- Two of these carry a robot's battery, 326 x 172 mm and 13.5 kg, on a flat steel tray, and soften bumps of up to 3 g.
- Datum: tray floor, under the battery's centre; x along the battery.
- The battery slides in and out along x over a sill 8.5 mm above the floor.
- Each pad lies lengthwise, its middle 38 mm to one side of the battery's centreline. It is glued to the tray, so that the sliding battery doesn't drag it along.
- Keep clear of screw heads up to 3 mm high at (±38, -63), (±38, -78) and (±90, 68), and of 13 mm holes at (±137, 58).
- Occasional water and cleaner; 5 to 40 °C.
- Needed: 3,000 a year.

A plain strip of EPDM does this: it cushions, resists water and cleaner, and is cut from sheet on a steel-rule die, with no mould to pay for.

It is 10 mm thick, so the battery passes 1.5 mm above the sill and well over the screw heads. At 3 g the pair carries about 400 N on 2 x 270 x 30 mm, or 0.025 MPa, which hardly squeezes it.

The 270 mm length supports most of the battery and runs the way it slides, so no edge faces it except at the ends. The 30 mm width stays between the rows of screws. A square corner would lie over the hole at (137, 58); the 8 mm corner radius leaves nearly 2 mm beside it.

The model, in build123d:

```python
"""Battery pad. The origin is the middle of its underside, 38 to one side of the brief's datum."""

from build123d import *

ADD = Mode.ADD


def about(size, middle=0):
    return middle - size / 2, middle + size / 2


BATTERY_PAD = 10
MAT = (270, 30, 8)


def block(xs, ys, zs, mode=ADD, r=0, along=Axis.Z):
    """A box between two x, two y and two z, with its edges along one axis rounded."""
    spans = [sorted(span) for span in (xs, ys, zs)]
    box = Solid.make_box(*(b - a for a, b in spans), Plane(tuple(a for a, _ in spans)))
    add(box.fillet(r, box.edges().filter_by(along)) if r else box, mode=mode)


with BuildPart() as mat:
    block(about(MAT[0]), about(MAT[1]), (0, BATTERY_PAD), r=MAT[2])

result = mat.part
```
